- Half of the greased socket for a 9 mm steel ball in a rod eye of a fast picking robot.
- Datum: the ball's centre, z along the eye's axis.
- Two equal halves face each other across the ball's middle, in a 10.65 mm bore.
- Each half is backed at z = 1.7: one by a rubber ring, 1 mm thick and squeezed to 0.75 mm, that presses with 50 N, the other by a fixed ring.
- The rod pushes and pulls with up to 350 N along x. The ball swings up to 31 degrees.
- The joint must stay free of play as it wears, without being reset.
- No boots; dry, indoors.
- 7,200 a year.

The number justifies an injection mould, and acetal slides well on greased steel. Each half is 1.5 mm wide. Two of them on a 9 mm ball offer 27 mm², and 25 mm² on the side where their slits meet the load, so 350 N presses with up to 14 MPa.

The halves start 0.2 mm from the ball's middle. The 0.4 mm between them leaves room for wear: the rubber ring pushes them together, and their spherical seats ride up on the ball. The ring is squeezed by only 0.25 mm, so its push fades as they close, and ends after 0.25 mm. Play can come sooner: each half takes 175 N of the rod's load, and its seat, sloped 12 degrees at mid-width, turns about 38 N of that against the rubber ring. Once the push is below this, only friction keeps the load from forcing the halves apart. When the joint has play, the rod must be changed. A closed ring couldn't widen to stay tight in the bore as well, so each half has a 0.6 mm slit through one side.

The gate must not leave a mark that props the halves apart. It sits in a pocket 0.4 mm deep in the narrow face. I place it a quarter turn from the slit, on y, where the rod's load doesn't bear.

Outside, the liner is a plain 10.65 mm cylinder that draws straight from the mould.

The model, in CadQuery:

```python
"""Ball liner."""

import cadquery as cq

BALL_D = 9
ROD_EYE_W = 6.4
LINER_W, LINER_GAP, LINER_SLIT, LINER_THREAD = 1.7, 0.4, 0.6, (11, 0.35, 2.1)  # the eye's thread for the fixed ring: size, pitch, depth
LINER_D = LINER_THREAD[0] - LINER_THREAD[1]
LINER_POCKET = (2.4, 1.6, 0.4)  # sinks the gate's mark: diameter at its mouth and at its floor, depth
LINER_GATE = (0, (BALL_D + LINER_D) / 4)  # a quarter turn from the slit, where the rod's load doesn't bear


def liner_pocket():
    mouth, floor, depth = LINER_POCKET
    pocket = cq.Solid.makeCone(mouth / 2, floor / 2, depth, pnt=cq.Vector(*LINER_GATE, LINER_GAP / 2))
    return cq.Workplane(obj=pocket)


def make_ball_liner():
    """Half of a greased socket. It is slit, so that the O-ring behind the pair wedges both between ball and eye, and follows their wear."""
    return (
        cq.Workplane("XY", origin=(0, 0, LINER_GAP / 2))
        .circle(LINER_D / 2)
        .extrude(LINER_W - LINER_GAP / 2)
        .cut(liner_pocket())
        .cut(cq.Workplane("XY").sphere(BALL_D / 2))
        .cut(cq.Workplane("XY").box(LINER_D, LINER_SLIT, ROD_EYE_W, centered=(False, True, True)))
    )


result = make_ball_liner()
```
